A million small motors a year need a rear bearing for their 2.0 mm shaft, which turns at up to 15,000 rpm and loads it with less than 1 N. It sits in a nylon cap, in a round seat moulded to 4.95 mm, +0.015/-0.06. Heights count from the seat's floor, which has a 2.6 mm shaft hole. A nylon thrust washer, 5.0 mm outside and 2.2 mm bore, runs against the bearing at 2.2 mm. Between 1.7 and 2.0 mm the cap's plastic is turned inward after fitting, to a lip of 4.3 mm bore, and the bearing must leave room for it. The nylon swells in damp rooms, and nobody adds oil.

Oil-filled sintered bronze suits a bearing that is never serviced. The bore is 2.02 mm and carries over 1.6 mm between its countersunk mouths, so even 1 N gives only 1 / (2 × 1.6) = 0.3 MPa.

The outside is 5.04 mm. Against the seat's limits it is 0.075 to 0.15 mm tight, far more than a metal seat would want, because the nylon loosens as it takes up water and warms. The straight part is 1.6 mm long.

The lip needs a shoulder to hold and must stay below the washer. So the top 0.5 mm is a neck, 4.2 mm across at the shoulder and 4.0 mm at the face. The shoulder lies at 1.7 mm, under the lip, and the neck stands 0.2 mm above the lip's top. The washer therefore runs on bronze and not on the cap. The neck's taper lets it leave the pressing die.

CAD program (OpenSCAD, mm):

```openscad
// Bush. Rear bearing. The thrust end, on top, has a neck for the cap's staked lip.

$fn = 96;

CAN_WALL = 0.6;
BOSS_D = 6.2;
SEAT_D = BOSS_D - 2 * CAN_WALL;
BUSH_GRIP = 0.04;
BUSH_BORE = 2.02;
BUSH_L = 2.2;
BUSH_NECK_D = 4.2;
BUSH_NECK_L = 0.5;
BUSH_MOUTH = 0.3;
BUSH_CHAMFER = 0.1;
BUSH_LAND = 0.15;
BUSH_D = SEAT_D + BUSH_GRIP;

function reversed(points) = [for (i = [len(points) - 1 : -1 : 0]) points[i]];

// One end of a bush's half section, from the bore outward. Each chamfer ends in a land for the punch.
function bush_end(bore, outside, face_z, way, neck_r, neck_l) =
    let (mouth_r = BUSH_BORE / 2 + BUSH_LAND)
    [
        [bore / 2, face_z + way * BUSH_MOUTH],
        [mouth_r, face_z + way * BUSH_MOUTH],
        [mouth_r + BUSH_MOUTH, face_z],
        [neck_r - BUSH_CHAMFER, face_z],
        [neck_r, face_z + way * neck_l],
        [outside / 2, face_z + way * neck_l]
    ];

module bush(bore, outside) {
    rotate_extrude()
        polygon(concat(
            bush_end(bore, outside, 0, 1, BUSH_D / 2 - BUSH_LAND, BUSH_CHAMFER),
            reversed(bush_end(bore, outside, BUSH_L, -1, BUSH_NECK_D / 2, BUSH_NECK_L))
        ));
}

bush(BUSH_BORE, BUSH_D);
```
